Fifty robot arms a year each need one small gear that protects the shoulder motor from knocks.

- It is driven by a hardened steel pinion: module 0.5, 12 teeth, 20 degree pressure angle, profile shift +0.4. The axes are 11.5 mm apart.
- It rides on a slit spring ring, 6 mm inside, 7 mm outside and 3 mm wide, on a steel shaft. It is pressed over the ring as far as a shoulder.
- When the arm is struck, the gear must slip on the ring at 0.5 N m. It must do so many times without scoring, or the slip torque drifts.
- The room between that shoulder and the housing is 3.2 mm high.
- It is greased and closed in.

Slipping decides the material here. The spring ring's waves rub in the bore under pressure, so the gear is 42CrMo4, hardened to 52 HRC, and the 7 mm bore is ground afterwards.

The axes ask for 2 x 11.5 / 0.5 - 12 = 34 teeth, with a shift of -0.4 to match the pinion. At 0.5 N m the tooth force is 0.5 / 0.0085 = 59 N, which gives 59 / (3 x 0.5 x 0.35) = 112 MPa at the root, an easy load for this steel.

The width is 3 mm: it covers the spring ring fully and leaves 0.2 mm of the housing's room. The rim between bore and tooth roots is 4.2 mm thick, so the ring's pressure does not swell the teeth. A 0.3 mm chamfer on one end of the bore leads it over the waves.

CAD program (CadQuery, mm):

```python
"""Shoulder lay gear."""

import math
import cadquery as cq

FINE_LEAD_IN = 0.3
FINE_MODULE = 0.5
FINE_SHIFT = 0.4
FINE_BACKLASH = 0.04
WHEEL_T = 3
LAY_TEETH = 14
CLUTCH = (6, 7, 0.5)
ARM_L = 100
TRAINS = {  # for each joint of the arm; the third number is the teeth of its slipping gear, here 34, and the others, not used here, describe the rest of its gear train
    "shoulder": (0, 58, 34, 14, -64, 4), "elbow": (ARM_L, 42, 28, 164, 236, 180)}


def polar(radius, angle, centre=(0, 0)):
    return centre[0] + radius * math.cos(math.radians(angle)), centre[1] + radius * math.sin(math.radians(angle))


def tooth_shift(teeth):
    return FINE_SHIFT if teeth <= LAY_TEETH else -FINE_SHIFT


def involute_outline(module, teeth, shift=0.0, backlash=0.0, pressure=20):
    """A spur gear's outline, with a tooth centred on +x."""
    pitch_r, alpha = module * teeth / 2, math.radians(pressure)
    base_r, tip_r, root_r = pitch_r * math.cos(alpha), pitch_r + module * (1 + shift), pitch_r - module * (1.25 - shift)
    half_tooth = (module * (math.pi / 2 + 2 * shift * math.tan(alpha)) - backlash) / (2 * pitch_r) + math.tan(alpha) - alpha

    def flank(radius, tooth, side):
        roll = math.acos(min(base_r / radius, 1))
        return polar(radius, 360 * tooth / teeth + side * math.degrees(half_tooth - math.tan(roll) + roll))

    start_r = max(base_r, root_r)
    radii = [start_r + (tip_r - start_r) * share for share in (0, 0.1, 0.35, 0.65, 1)]
    outline = cq.Workplane("XY").moveTo(*flank(root_r, 0, -1))
    for tooth in range(teeth):
        if root_r < base_r:
            outline = outline.lineTo(*flank(base_r, tooth, -1))
        outline = (
            outline
            .spline([flank(radius, tooth, -1) for radius in radii[1:]], includeCurrent=True)
            .threePointArc(polar(tip_r, 360 * tooth / teeth), flank(tip_r, tooth, 1))
            .spline([flank(radius, tooth, 1) for radius in radii[-2::-1]], includeCurrent=True)
        )
        if root_r < base_r:
            outline = outline.lineTo(*flank(root_r, tooth, 1))
        outline = outline.threePointArc(polar(root_r, 360 * (tooth + 0.5) / teeth), flank(root_r, tooth + 1, -1))
    return outline.close()


def fine_teeth(teeth):
    return involute_outline(FINE_MODULE, teeth, tooth_shift(teeth), FINE_BACKLASH)


teeth = TRAINS["shoulder"][2]
clutch = CLUTCH

wheel = (
    fine_teeth(teeth).extrude(WHEEL_T)
    .faces(">Z").workplane(origin=(0, 0, WHEEL_T)).hole(clutch[1])
    .faces("<Z").edges(cq.selectors.RadiusNthSelector(0)).chamfer(FINE_LEAD_IN)
)

result = wheel
```
